Design the housing that tilts at the end of a robot's forearm and contains the last axis's motor. Datum: wrist centre; x forward to the tool, y along the tilt axis.

- It tilts ±125° between two ears 93 mm apart, with a wall 112 mm behind the axis.
- At +y the tilt reducer's output face stands at y = 42: 76 mm across, twelve M4 threads on a 57 circle, one 4 mm pin. Its screws can only come from inside the housing.
- At -y a hollow trunnion seats at y = -44, with a 66 mm pilot and six M4 screws on a 75 circle. Motor leads enter through it.
- In front, at x = 109, the tool drive's carrier has an 80 mm pilot and four M5 screws on a 102 circle at 45°.
- The motor, 60 mm square and 79.3 mm across its rounded corners, reaches back from there to x = 2.
- At zero tilt a 5 mm pin through the ear at -y enters the housing at x = 73, level with the axis.
- Peak tilt torque 137 N m.
- 240 a year.

The motor fills most of the inside, so this is a thin shell with three accurate faces. A cored sand casting in A356 gives it; milling the room from solid would cut most of the block away.

The body is 88 mm wide, which leaves about 2.5 mm to each ear. Its back is an arc of 53 mm radius about the tilt axis, well clear of the wall behind. The walls above, below and behind the motor are 7 to 8 mm. Round the front bore they thin to about 5 mm above and below and 3 mm at the sides; the solid corners carry the load there, and 137 N m bends that section at only about 2 MPa.

The reducer's screws decide the machining. The 66 mm trunnion bore is carried right across the room and faces the far wall from inside, at y = 36. That leaves 6 mm under the screw heads, and the heads on their 57 circle just fit the faced area. Fitters reach them through the same hole.

The front has an 80 mm bore, which the motor's rounded corners pass with 0.3 mm all round, and four M5 threads in the corners, which stay solid for them. A 5 mm reamed hole in the near side takes the pin that sets the tilt to zero.

The model, in CadQuery:

```python
"""Wrist body. The origin is the wrist centre, but x points back, away from the tool: the front face lies at x = -109."""

import math
import cadquery as cq

LEAD = 0.8  # lead-in of bores and spigots
DRAFT = 1.5


def polar(r, angle):
    return r * math.cos(math.radians(angle)), r * math.sin(math.radians(angle))


def ring(pcd, count, start=0):
    """The points of a bolt circle."""
    return [polar(pcd / 2, start + 360 * k / count) for k in range(count)]


def bored(plane, d, depth):
    """A bore below the plane, with its lead-in."""
    section = cq.Plane(plane.origin, plane.xDir, -plane.yDir)
    return (
        cq.Workplane(section)
        .polyline([(0, 0), (d / 2 + LEAD, 0), (d / 2, -LEAD), (d / 2, -depth), (0, -depth)])
        .close()
        .revolve(360, (0, 0, 0), (0, 1, 0))
    )


def drilled(plane, points, d, depth):
    return cq.Workplane(plane).pushPoints(points).circle(d / 2).extrude(-depth)


R5_OUTPUT, R5_OUTPUT_Z, R5_OUTPUT_PCD = 76, 21, 57
J5_ZERO, J5_ZERO_D = (-73, 0), 5  # with the wrist straight, a pin goes through a lug of the fork into the wrist body
R5_Y = 63  # outer face of the J5 unit's flange
WRIST_R, WRIST_SIDE, WRIST_L, WRIST_SQUARE, WRIST_BORE = 53, 44, 109, 88, 80
SNOUT_BOLTS = ring(102, 4, 45)
TRUNNION_HOLE, TRUNNION_BOLTS = 66, ring(75, 6, 30)
WRIST_WEB = 36
WRIST_FAR = cq.Plane((0, WRIST_SIDE, 0), (1, 0, 0), (0, 1, 0))
WRIST_NEAR = cq.Plane((0, -WRIST_SIDE, 0), (1, 0, 0), (0, -1, 0))
WRIST_FRONT = cq.Plane((-WRIST_L, 0, 0), (0, 1, 0), (-1, 0, 0))


def wrist_outline(r, front, half):
    return (
        cq.Sketch()
        .arc((0, 0), r, -95, 190)
        .segment((-front, half))
        .segment((-front, -half))
        .close()
        .assemble()
        .vertices("<X")
        .fillet(8)
        .reset()
    )


def drafted(outline, length, edge):
    """A pattern's block: the outline, in the parting plane, tapers both ways; edge rounds its two ends."""
    half = (
        cq.Workplane("XZ")
        .placeSketch(outline)
        .extrude(length, taper=DRAFT)
        .faces("<Y")
        .edges()
        .fillet(edge)
    )
    return half.union(half.mirror("XZ"))


# skin, with its round bosses on both sides
wrist = drafted(wrist_outline(WRIST_R, WRIST_L + 10, WRIST_SQUARE / 2), WRIST_SIDE - 1, 5)
bosses = (
    cq.Workplane("XY")
    .polyline([(0, -WRIST_SIDE - 3), (44, -WRIST_SIDE - 3), (46, 0), (44, WRIST_SIDE + 3), (0, WRIST_SIDE + 3)])
    .close()
    .revolve(360, (0, 0, 0), (0, 1, 0))
)
wrist = wrist.union(bosses)

# room
wrist = wrist.cut(drafted(wrist_outline(WRIST_R - 7, WRIST_L - 17, 38), WRIST_WEB - 3, 2))

# machined sides and front
wrist = wrist.intersect(cq.Workplane("XY").box(2 * WRIST_L, 2 * WRIST_SIDE, 2 * WRIST_L))

# seat of the J5 unit's output, with its screws and dowel
wrist = (
    wrist.cut(bored(WRIST_FAR, R5_OUTPUT, WRIST_SIDE - R5_Y + R5_OUTPUT_Z))
    .cut(drilled(WRIST_FAR, ring(R5_OUTPUT_PCD, 12, 15), 4.5, 14))
    .cut(drilled(WRIST_FAR, [polar(R5_OUTPUT_PCD / 2, 0)], 4, 14))
)

# reamed hole of the zero pin, drilled 1 deeper
wrist = (
    wrist.cut(drilled(WRIST_NEAR, [J5_ZERO], J5_ZERO_D, 6))
    .cut(drilled(WRIST_NEAR, [J5_ZERO], J5_ZERO_D - 0.2, 7))
)

# trunnion
wrist = (
    wrist.cut(bored(WRIST_NEAR, TRUNNION_HOLE, WRIST_SIDE + WRIST_WEB))
    .cut(drilled(WRIST_NEAR, TRUNNION_BOLTS, 4, 13))
)

# snout: blind M5 threads, drilled three pitches deeper
wrist = (
    wrist.cut(bored(WRIST_FRONT, WRIST_BORE, 22))
    .cut(drilled(WRIST_FRONT, SNOUT_BOLTS, 5, 11))
    .cut(drilled(WRIST_FRONT, SNOUT_BOLTS, 4.2, 11 + 3 * 0.8))
)

result = wrist
```
